The next link of a robot arm bolts to this part, which passes the joint's torque, 66 N m at peak, from a torque sensor. The sensor's outer ring is 68 mm across. From its top face a 49.97 mm pilot rises 1.5 mm; inside that, a cable socket rises 0.5 mm and a flat cable bends over. The ring has six M3 threads, 9 mm deep, on a 60 mm circle every 60°, and two radial slots for 3 mm dowels on the same circle, 30° from a thread and opposite each other. The link has a 68 mm register and twelve M4 screws on 60 mm, at 15°, 45° and so on, needing 8 mm of thread. A 10 mm harness runs through the centre. Nothing may stand above the link face, which can lie up to 29 mm above the sensor. Make 500 a year, for indoor use.

Twelve M4, six M3 and two dowels share one 60 mm circle, so the rim is the working part and the middle only closes the joint. It is turned and milled from 7075, tumbled and clear anodised.

The rim is 12 mm high: an M4 thread of 8 mm and its tap run-out end 2.25 mm above the sensor. The M3 heads sink into 6 mm counterbores 3.2 mm deep. Six screws at 3.5 kN grip 6 x 3,500 x 0.15 x 0.03 = 94 N m, above the peak. The two dowels, pressed 5 mm deep from below, would also carry it alone at 1,100 N each.

A 50 mm recess, 7 mm deep, fits the sensor's pilot and clears its socket and cable. It leaves a 5 mm floor and saves about 36 g. The centre hole is 12 mm with a 1 mm chamfer on the link side, where the harness bends.

CAD program (build123d, mm):

```python
"""Sensor plate, drawn at its height in the joint: the sensor's top face is at z = 111, the link face at z = 123."""

import math
from typing import NamedTuple
from build123d import *

class Holes(NamedTuple):
    """Like holes that start on the face at height z and run down (way -1) or up (way 1)."""
    at: list
    z: float
    way: int
    d: float
    depth: float
    kind: str = "plain"  # plain, tapped or reamed
    through: bool = True
    sink: tuple = ()  # counterbore: diameter, depth
    fit: str = "H7"  # of a reamed hole


def polar(r, angle):
    return r * math.cos(math.radians(angle)), r * math.sin(math.radians(angle))


def spaced(count, first=0):
    return [first + k * 360 / count for k in range(count)]


def circle_of(r, angles):
    return [polar(r, a) for a in angles]


PIN_PRESS = 0.02
PITCH = {2: 0.4, 3: 0.5, 4: 0.7}
CLEAR = {2: 2.4, 3: 3.4, 4: 4.5}
SINK = {2: (4.3, 2.3), 3: (6, 3.2)}
TAP_RUN_OUT = 2.5  # pitches drilled past a blind thread
LONG_R = 34
SENSOR_TOP = 111
LONG_TOP = 123
BORE_R = 6
LONG_CIRCLE, LONG_SCREW_ANGLES, LONG_MOUNT_ANGLES = 30, spaced(6), spaced(12, 15)
SENSOR_PILOT_R = 25
SENSOR_ROOM_TOP = 118
SENSOR_PIN_ANGLES = spaced(2, 30)
DOWEL_D = 3
DOWEL_LENGTH = 10
SENSOR_DOWEL_FOOT = 106
SENSOR_PLATE = [
    (BORE_R, SENSOR_ROOM_TOP, 0.5), (SENSOR_PILOT_R, SENSOR_ROOM_TOP), (SENSOR_PILOT_R, SENSOR_TOP, 0.4), (LONG_R, SENSOR_TOP),
    (LONG_R, LONG_TOP, 0.5), (BORE_R, LONG_TOP, 1)]
SENSOR_PINS = circle_of(LONG_CIRCLE, SENSOR_PIN_ANGLES)
SENSOR_SCREWS = circle_of(LONG_CIRCLE, LONG_SCREW_ANGLES)
SENSOR_PLATE_HOLES = [
    Holes(SENSOR_SCREWS, LONG_TOP, -1, CLEAR[3], LONG_TOP - SENSOR_TOP, sink=SINK[3]),
    Holes(circle_of(LONG_CIRCLE, LONG_MOUNT_ANGLES), LONG_TOP, -1, 4, 8, "tapped", False),
    Holes(SENSOR_PINS, SENSOR_TOP, 1, DOWEL_D - PIN_PRESS, SENSOR_DOWEL_FOOT + DOWEL_LENGTH - SENSOR_TOP, "reamed", False)]


def corners(outline):
    """The outline's points, with each chamfer laid in."""
    points = []
    for k, (r, z, *chamfer_size) in enumerate(outline):
        if not chamfer_size:
            points.append((r, z))
            continue
        for r1, z1, *_ in (outline[k - 1], outline[(k + 1) % len(outline)]):
            share = chamfer_size[0] / math.hypot(r1 - r, z1 - z)
            points.append((r + (r1 - r) * share, z + (z1 - z) * share))
    return points


def half_section(outline):
    with BuildSketch(Plane.XZ) as sketch:
        with BuildLine():
            Polyline(*corners(outline), close=True)
        make_face()
    return sketch.sketch


def drill(*groups):
    for g in groups:
        steps = [(g.d, g.depth)] + ([g.sink] if g.sink else [])
        if not g.through and g.kind == "tapped":
            steps.append((g.d - PITCH[g.d], g.depth + TAP_RUN_OUT * PITCH[g.d]))
        if not g.through and g.kind == "reamed":
            steps.append((round(g.d) - 0.2, g.depth + 0.6))
        for d, depth in steps:
            with Locations(*[(x, y, g.z + g.way * depth / 2) for x, y in g.at]):
                Cylinder(d / 2, depth, mode=Mode.SUBTRACT)


with BuildPart() as part:
    revolve(half_section(SENSOR_PLATE), Axis.Z)
    drill(*SENSOR_PLATE_HOLES)

result = part.part
```
